In a servo's reduction train, this gear takes the drive from one pinion and passes it back to a wheel on the same neighbouring shaft. Heights in mm from its underside.

- Turns freely on a 1.5 brass shaft.
- Both mates stand at −x, centre distance 5.72.
- Driven by 12 teeth, module 0.2, profile shift 0.2, from −0.35 to 1.25; reduction 45:12.
- Drives 35 teeth, module 0.25, no shift, from 1.35 to 3.35; reduction 35:10.
- Teeth at 20 degrees.
- Rests on a boss 3.2 across. A wheel turns 0.35 below it and overlaps it.
- The output gear sits on its top end at 3.7 and can press down with 50 N.
- Side walls 4.9 from the axis; the end wall at +x and two screw bosses in its corners 4.8.
- 11.5 mN m at stall, 875 rpm, greased.
- 200,000 a year.

The two ratios fix 45 teeth below and 10 above; moulding both in one piece of PA6 keeps them true to each other and needs no joint. The wheel's tip radius is 4.66 mm, just clear of the walls and bosses.

At stall the small end carries 11.5 / 1.27 = 9 N, against about 2.5 N on the wheel. So the wheel is 1 mm thick, while the pinion runs the remaining 2.7 mm and covers its mate's full 2 mm face. A shift of +0.3 limits undercut on its ten teeth.

The gear is also a strut. Its pinion keeps its full section to the top, with no reduced ring, so that 50 N spreads over about 3.4 mm², or 15 MPa.

The bore is 1.53 mm, which leaves 0.03 mm of play. A ring-shaped recess 0.3 mm deep in the underside takes the gate mark, clear of the wheel below.

The model, in FreeCAD:

```python
"""Second gear."""

from math import acos, cos, degrees, pi, radians, sin, tan

import FreeCAD as App
import Part
from FreeCAD import Vector

LEAD_IN, EASE = 0.3, 0.1  # chamfers that guide a piece in; small breaks and gaps
RUNNING = 0.03  # play of the bore on its shaft
PRESSURE_ANGLE, ROOT_ROUNDING = 20, 0.3  # the rounding reaches so many modules up the flank
WHEEL_THINNING = 0.005
WHEEL_2 = (0.2, 45, -0.2, 1, 1.35)
PINION_2 = (0.25, 10, 0.3, 1.05, 1.15)
FACE_1 = 0.7
FACE_2 = 1
FACE_3 = 2
WHEEL_GAP = 0.35
GEAR_1_Z = 16.5  # the gears' undersides
GEAR_2_Z = GEAR_1_Z + FACE_1 + WHEEL_GAP
GEAR_3_Z = GEAR_2_Z + FACE_2 + WHEEL_GAP
OUTPUT_Z = GEAR_3_Z + FACE_3 + WHEEL_GAP
WEB_RECESS = (3.4, 7)
RECESS_2 = 0.3
POT_SHAFT_D = 1.5


def is_wheel(gear):
    return gear == WHEEL_2


def tip_radius(gear):
    module, teeth, shift, addendum, _ = gear
    return module * (teeth / 2 + shift + addendum)


def root_radius(gear):
    module, teeth, shift, _, dedendum = gear
    return module * (teeth / 2 + shift - dedendum)


def toothed(gear, z, mate):
    """Involute teeth with fully rounded roots. A pinion turns a tooth toward its mate's side, a wheel a gap."""
    module, teeth, shift, *_ = gear
    involute = lambda angle: tan(angle) - angle
    alpha, step = radians(PRESSURE_ANGLE), 360 / teeth
    base, tip, root = module * teeth / 2 * cos(alpha), tip_radius(gear), root_radius(gear)
    foot = max(base, root + ROOT_ROUNDING * module)
    thickness = pi / 2 + 2 * shift * tan(alpha) - is_wheel(gear) * WHEEL_THINNING / module
    half = lambda r: degrees(thickness / teeth + involute(alpha) - involute(acos(base / r)))
    at = lambda r, angle: Vector(r * cos(radians(angle)), r * sin(radians(angle)), z)
    flank = [foot + part * (tip - foot) for part in (0, 0.15, 0.4, 0.7, 1)]
    edges = []
    for k in range(teeth):
        middle = mate + (k + is_wheel(gear) / 2) * step
        rising, falling = Part.BSplineCurve(), Part.BSplineCurve()
        rising.interpolate([at(r, middle - half(r)) for r in flank])
        falling.interpolate([at(r, middle + half(r)) for r in flank[::-1]])
        edges += [
            rising.toShape(),
            Part.LineSegment(at(tip, middle - half(tip)), at(tip, middle + half(tip))).toShape(),
            falling.toShape(),
            Part.Arc(at(foot, middle + half(foot)), at(root, middle + step / 2), at(foot, middle + step - half(foot))).toShape(),
        ]
    return Part.Face(Part.Wire(edges))


wheel = WHEEL_2
face = FACE_2
pinion = PINION_2
height = OUTPUT_Z - GEAR_2_Z
shaft_d = POT_SHAFT_D
mates = (180, 180)
recess = RECESS_2

bore = (shaft_d + RUNNING) / 2
gear = toothed(wheel, 0, mates[0]).extrude(Vector(0, 0, face))
gear = gear.fuse(toothed(pinion, face, mates[1]).extrude(Vector(0, 0, height - face))).removeSplitter()

inner, outer = WEB_RECESS[0] / 2, WEB_RECESS[1] / 2
slope = recess / tan(radians(60))
web = Part.makeCone(outer, outer - slope, recess).cut(Part.makeCone(inner, inner + slope, recess))
gear = gear.cut(web)
gear = gear.cut(Part.makeCylinder(bore, height))
gear = gear.cut(Part.makeCone(bore + EASE, bore, LEAD_IN))

result = gear
Part.show(result)
```
